Two of these low rails go into each kitchen counter, 600 a year, one at each end between a front and a rear leg that stand 420 mm apart. Each leg carries an angle cleat that reaches 30 mm into the rail, with its upper edge 133.8 mm above the floor, its outer face 1.2 mm inside the legs' outer faces and a 3.2 mm rivet hole 20 mm from the leg at a height of 123.3 mm. The rail holds the edge of a 1.2 mm floor panel whose underside is 120 mm above the floor, and the lower edge of an upright 1.2 mm end panel whose outer face is 25 mm inside the legs' outer faces; together they bring up to 300 N, and the floor below is mopped.

Hanging the rail on rivets alone would put the whole load through them. Instead it is a hollow bar that slips over the cleats, and its top wall rests on their upper edges. One rivet at each end, through a 3.3 mm hole in the outer side, only locks it in place.

A 40 mm square tube with 1.2 mm walls bends little: 300 × 420 / 8 = 15,750 N·mm on a section modulus of about 2,300 mm³ is 7 MPa. The wall thickness also brings the rail's top to 135 mm.

The section is extruded in 6063-T6 with two slots, 1.6 mm wide and 5.5 mm deep. One opens inward for the floor and one upward for the end panel. Both lie toward the inner corner, clear of the cleats at the outer side. The bar is sawn to 420 mm, drilled in a jig and anodised 15 µm for the wet floor.

CAD program (FreeCAD, mm):

```python
"""End sill, drawn upside down: z runs down from its top, which lies 135 mm above the floor, and y outward from its inner side."""

import FreeCAD as App
import Part
from FreeCAD import Vector

COUNTER_DEPTH = 500
BAR = 40
WALL = 1.2
SLOT = 1.6
SLOT_DEPTH = 5.5
FLARE = 0.8
TUBE_DEPTH = 25
RIVET_HOLE = 3.3
CLEAT_LENGTH = 21
LOCK_HOLE = 20  # from the bar's end to the rivet through its cleat
COUNTER_SPAN = COUNTER_DEPTH - 2 * BAR
PANEL_SEAT = BAR - TUBE_DEPTH  # from a bar's inner corner to the panel's outer face
CLEAT_LEVEL = WALL + CLEAT_LENGTH / 2  # from a rail's top to the middle of the cleat that it rests on

length = COUNTER_SPAN
level = CLEAT_LEVEL
slot_middle = PANEL_SEAT - SLOT / 2


def extrude_profile(points):
    outline = [Vector(-length / 2, y, z) for y, z in points]
    face = Part.Face(Part.makePolygon(outline + outline[:1]))
    return face.extrude(Vector(length, 0, 0))


# Hollow bar with a flared slot for each panel that it holds.
cavity = Part.makeBox(length, BAR - 2 * WALL, BAR - 2 * WALL, Vector(-length / 2, WALL, WALL))
rail = Part.makeBox(length, BAR, BAR, Vector(-length / 2, 0, 0))
outer_edges = [e for e in rail.Edges if all(v.Y > BAR / 2 and v.Z > BAR / 2 for v in e.Vertexes)]
rail = rail.makeFillet(WALL, outer_edges).cut(cavity)

# in the faces y = 0 and z = 0
lining_depth, lining_width = SLOT_DEPTH + WALL, SLOT + 2 * WALL
lining_low = slot_middle - lining_width / 2
slot_low, slot_high = slot_middle - SLOT / 2, slot_middle + SLOT / 2
slot_profile = [
    (0, slot_low - FLARE),
    (FLARE, slot_low),
    (SLOT_DEPTH, slot_low),
    (SLOT_DEPTH, slot_high),
    (FLARE, slot_high),
    (0, slot_high + FLARE),
]
linings = [
    Part.makeBox(length, lining_depth, lining_width, Vector(-length / 2, 0, lining_low)),
    Part.makeBox(length, lining_width, lining_depth, Vector(-length / 2, lining_low, 0)),
]
rail = rail.multiFuse(linings).removeSplitter()
rail = rail.cut(extrude_profile(slot_profile))
rail = rail.cut(extrude_profile([(z, y) for y, z in slot_profile]))

# Holes through the one wall at each spot.
rivet_x = length / 2 - LOCK_HOLE
for x in (-rivet_x, rivet_x):
    rail = rail.cut(Part.makeCylinder(RIVET_HOLE / 2, 2 * WALL, Vector(x, BAR, level), Vector(0, -1, 0)))

result = rail.removeSplitter()
Part.show(result)
```
